- Sits on a servo motor's shaft and drives the large gear that turns a robot on its base.
- Datum: the motor's mounting face; distances run along the shaft.
- Shaft: 35 mm, from a 45 mm shoulder at 12 to its end at 79, with an M12 thread in the end. Its key is 10 wide, stands 3 mm proud and lies from 18 to 74.
- Mate: module 3, 96 teeth, 24 mm wide, from 64 to 88. The centres are 177 mm apart.
- The motor goes in with this part on it, through a 92 mm hole.
- Torque: 30 N m steady, 57 N m at peak, both ways, at up to 4,000 rpm.
- Runs in grease. Some backlash is allowed, as a reducer follows.
- 1,000 a year.

Centres of 177 mm at module 3 leave 22 teeth for this gear. At peak the teeth carry 57 / 0.033 = 1.7 kN and reverse constantly, so I use 16MnCr5: hobbed, case-hardened, then ground on bore and flanks.

The tips measure 72 mm and pass the 92 mm hole. The rim is 28 mm wide and starts at 62, so it overlaps the mate by 2 mm on each side and small axial errors cost no contact.

The mate lies far from the motor, so a 50 mm hub spaces the rim off the shaft's shoulder. The hub is 54 mm, below the 58.5 mm tooth root, which lets the hob run out over it. It leaves 6.2 mm of steel above the keyway.

At 78 mm the pinion stands 11 mm past the shaft's end. A washer and the end screw can therefore clamp it against the shoulder. Each tooth is thinned by 0.06 mm for backlash.

The model, in CadQuery:

```python
"""J1 pinion. z = 0 is the hub's end on the shaft's shoulder, 12 mm from the motor's mounting face; z points away from the motor."""

import math
import cadquery as cq

LEAD_IN = 0.5

MODULE, TEETH, WIDTH = 3, 22, 28
BORE = 35
KEYWAY_WIDTH, KEYWAY_DEPTH = 10, 3.3
HUB_D, HUB_LENGTH = 54, 50
LENGTH = HUB_LENGTH + WIDTH

BACKLASH = 0.06
PRESSURE_ANGLE = math.radians(20)


def polar(radius, angle):
    return radius * math.cos(angle), radius * math.sin(angle)


def involute(base, r):
    return math.tan(math.acos(base / r)) - math.acos(base / r)


def toothed(plane, module, teeth, backlash=BACKLASH, addendum=1):
    """An involute gear's outline, with the root that a hob leaves. A tooth lies on +x."""
    pitch = module * teeth / 2
    base, nose = pitch * math.cos(PRESSURE_ANGLE), 0.38 * module
    half = math.pi * module / 4 - backlash / 2
    sunk = 1.25 * module - nose
    aside = half + sunk * math.tan(PRESSURE_ANGLE) + nose / math.cos(PRESSURE_ANGLE)
    flank = []
    for slope in (math.pi / 2, math.pi / 4, PRESSURE_ANGLE):
        roll = sunk / math.tan(slope)
        u, v = pitch - sunk - nose * math.sin(slope), -roll - nose * math.cos(slope)
        flank.append((math.hypot(u, v), math.atan2(v, u) + (aside + roll) / pitch))
    flank += [(r, half / pitch + involute(base, pitch) - involute(base, r)) for r in (pitch, pitch + addendum * module)]
    tooth = [(r, -a) for r, a in flank] + flank[::-1]

    outline = plane.moveTo(*polar(*tooth[0]))
    for k in range(teeth):
        p = [polar(r, a + 2 * math.pi * k / teeth) for r, a in tooth]
        if k:
            outline = outline.lineTo(*p[0])
        outline = (
            outline.threePointArc(p[1], p[2])
            .threePointArc(p[3], p[4])
            .lineTo(*p[5])
            .threePointArc(p[6], p[7])
            .threePointArc(p[8], p[9])
        )
    return outline.close()


hub = cq.Workplane("XY").circle(HUB_D / 2).extrude(HUB_LENGTH).faces("<Z").edges().chamfer(LEAD_IN)
rim = toothed(cq.Workplane("XY", origin=(0, 0, HUB_LENGTH)), MODULE, TEETH).extrude(WIDTH)

# the bore, with a lead-in at both ends
bore = (
    cq.Workplane("XZ")
    .polyline([
        (0, 0),
        (BORE / 2 + LEAD_IN, 0),
        (BORE / 2, LEAD_IN),
        (BORE / 2, LENGTH - LEAD_IN),
        (BORE / 2 + LEAD_IN, LENGTH),
        (0, LENGTH),
    ])
    .close()
    .revolve(360, (0, 0), (0, 1))
)
keyway = cq.Workplane("XY").box(BORE / 2 + KEYWAY_DEPTH, KEYWAY_WIDTH, LENGTH, centered=(False, True, False))

result = hub.union(rim).cut(bore).cut(keyway)
```
